Two battery packs ride under the hub of a cargo drone, strapped to this part. Positions are from its centre, x across the aircraft, y fore and aft.

- Each pack is 300 × 240 mm in plan and weighs 22.5 kg. They lie end to end along x.
- Two bars, 12 mm wide and 662 mm long, support the part along y = ±52 mm.
- M4 threads lie under the bars at (±322.7, ±52) mm, with clear holes through the bars.
- The landing legs allow 353 mm each way in x at the part's level, and lean inward by 22° above it. Cargo slings pass at y = ±158 mm and must not rub.
- The packs slide on and off daily, so the top must be smooth.
- Lashing straps, 25 mm wide, hold the packs. Three across each pack pass through slots in the bars, and two lengthwise pass between the bars. All bend round this part's edges.
- Design load: 1,420 N, spread evenly.
- It is open to rain. The run is 50 a year.

The bars do the long span, so this part only has to carry the packs between and beside them. A flat 6061 sheet is enough, cut by laser.

It measures 662 × 254 mm. That holds both packs with a small margin, ends flush with the bars, and leaves 31 mm to the slings' lines. The corners are rounded by 4 mm.

The worst bending is in the edges, which overhang the bars by 69 mm. With 1,420 N spread over the sheet, 3 mm of thickness sees about 13 MPa there. Strength would allow less, but the four M4 screws are countersunk so that packs slide over them, and a countersink is 2.5 mm deep. The 3 mm sheet just holds it. There is no rim, so a pack can be slid on from the front or the rear; the straps alone keep it in place. It clears the legs only if it is less than 130 mm tall: 132 mm above the sheet, they have leaned in to x = ±300 mm, where the packs end. At 22.5 kg, that takes a pack of 2.4 kg per litre. Common lithium packs have about 2, so they would stand 156 mm tall and strike the legs. Unless packs that dense are found, they must be 280 mm long and 168 mm tall instead, which leaves 5 mm to the legs, and the outermost strap slots in the bars must move 20 mm inward to stay over them.

All outer edges are rounded by 1 mm, above and below, with a rounding cutter after the laser. The laser alone leaves them square and sharp, so they could cut through the straps that bend round them, and nothing else holds the packs.

The part in CadQuery (millimetres):

```python
"""Tray."""

import math
import cadquery as cq


def tan(degrees):
    return math.tan(math.radians(degrees))


CLEAR = {3: 3.4, 4: 4.5, 5: 5.5, 6: 6.6, 8: 9.0}
COUNTERSINK = 2.24  # head of an ISO 10642 screw, in diameters
SKID_DROP = 982
SKID_X = 575
LEG_LEAN = 22
CROSS_DROP = 521
CROSS_X = SKID_X - (SKID_DROP - CROSS_DROP) * tan(LEG_LEAN)
TONGUE_END = 60
SADDLE_T = 12
SADDLE_X = CROSS_X - TONGUE_END - SADDLE_T / 2
BEARER_Y = 52
TRAY_SIZE, TRAY_CORNER = (662, 254, 3), 4
TRAY_EDGE = 1  # rounding above and below, for the straps that bend round the edges
TRAY_SCREWS = [(x, y) for x in (-SADDLE_X, SADDLE_X) for y in (-BEARER_Y, BEARER_Y)]


def countersunk(body, points, m):
    return (
        body.faces(">Z")
        .workplane(origin=(0, 0, 0))
        .pushPoints(points)
        .cskHole(CLEAR[m], COUNTERSINK * m, 90)
    )


tray = (
    cq.Workplane("XY")
    .rect(*TRAY_SIZE[:2])
    .extrude(-TRAY_SIZE[2])
    .edges("|Z")
    .fillet(TRAY_CORNER)
    .faces("<Z or >Z")
    .edges()
    .fillet(TRAY_EDGE)
)
tray = countersunk(tray, TRAY_SCREWS, 4)

result = tray
```
